Flat steel springs, coiled like a tape measure, raise a robot's climbing arms. Each coil needs a roller to turn on; there are four coils in the robot we build each year.

From the coil's axis outward:
- a fixed brass bush, 6 mm outside and 14 long, clamped between two walls of a nylon guide 14 mm apart;
- your roller;
- the coil, 17 mm inside and 22 outside, wound from strip 12.7 wide and 0.25 thick.

The strip pulls with a steady 15.6 N. Over the arm's 460 mm stroke the coil turns about seven times, at up to 0.5 m/s of strip. There is no lubrication, and dust gets in. The roller must not bind between the walls.

The load is light, but the roller runs dry on brass, so I choose acetal, which slides well without grease. Four plain sleeves are quick to turn from bar: drill, part off and face to length.

The outside is 17 mm, to fill the coil. The bore is 6.2 mm, 0.2 over the bush, so dust does not jam it. At 13.4 mm long the roller is wider than the strip and has 0.3 mm on each side between the walls. The bush is longer than the roller, so the clamping screw never pinches it.

Pressure on the bush is 15.6 N / (6 × 13.4) = 0.2 MPa, which is very little for acetal. The outer edges are broken by 0.3 mm. The bore's edges are sharp in the model: deburr them by hand after facing, so no burr rubs on the nylon walls.

The model, in FreeCAD:

```python
"""Spring roller."""

import FreeCAD as App
import Part
from FreeCAD import Vector

IN = 25.4
SLEEVE_BREAK = 0.3
STRIP_W = IN / 2
ROLLER_D = 17
ROLLER_BORE = 6.2
STRIP_SLOT = STRIP_W + 1.3
outside = ROLLER_D
bore = ROLLER_BORE
length = STRIP_SLOT - 0.6

part = Part.makeCylinder(outside / 2, length)
part = part.makeChamfer(SLEEVE_BREAK, [e for e in part.Edges if isinstance(e.Curve, Part.Circle)])
part = part.cut(Part.makeCylinder(bore / 2, length + 2, Vector(0, 0, -1)))

result = part
Part.show(result)
```
